Two M4 terminal screws clamp wires onto a thin brass bar, and they need something to screw into. It lies under the bar in a plastic pocket 8.6 mm wide, 4.3 deep and 32 long, centred on the case's mid-plane. The screws stand 11.5 mm in front of that plane and 8 mm behind it, and their tips reach 6.4 mm below the bar.

Each is tightened to 1.2 N m, about 1500 N of pull, many times over the years, and the plastic must carry none of that pull. The part is live, so its rear end may come no further than 15 mm behind the mid-plane, where a finger could get near it. Indoor use. Make 40,000 a year.

The pull has to close between screw head and thread, in metal, so both threads go in one steel plate drawn up against the bar. At 4 mm thick it gives 5.7 pitches of M4 thread, which stands repeated tightening.

It is 8 x 30 mm: 0.3 mm of play each side in the pocket, whose walls stop it turning, and 2 mm of steel beside each thread. The holes are 19.5 apart but sit 11 and 8.5 mm from the middle. That places the plate 0.5 mm toward the front, with its rear end 14.5 mm behind the mid-plane, inside the limit.

Mild steel S235 blanks cleanly at this thickness. The plate is blanked with 2 mm corners, drilled and tapped in a jig, then tumbled and zinc-plated against rust.

The model, in CadQuery:

```python
"""Nut plate."""

import cadquery as cq

SCREW_SPACING = 19.5
THREAD = 4
BAR_SHIFT = 1.75  # toward the front, so that the spare rear clamp is out of a finger's reach
NUT_W, NUT_L, NUT_T, NUT_R = 8, 30, 4, 2
NUT_SHIFT = 0.5  # toward the front, so that the live nut plate is out of reach from the rear too
SIDES = (-1, 1)

result = (
    cq.Workplane("XY")
    .box(NUT_W, NUT_L, NUT_T, centered=(True, True, False))
    .edges("|Z")
    .fillet(NUT_R)
    .faces(">Z")
    .workplane(origin=(0, 0, NUT_T))
    .pushPoints([(0, s * SCREW_SPACING / 2 - BAR_SHIFT + NUT_SHIFT) for s in SIDES])  # tapped M4
    .hole(THREAD)
)
```
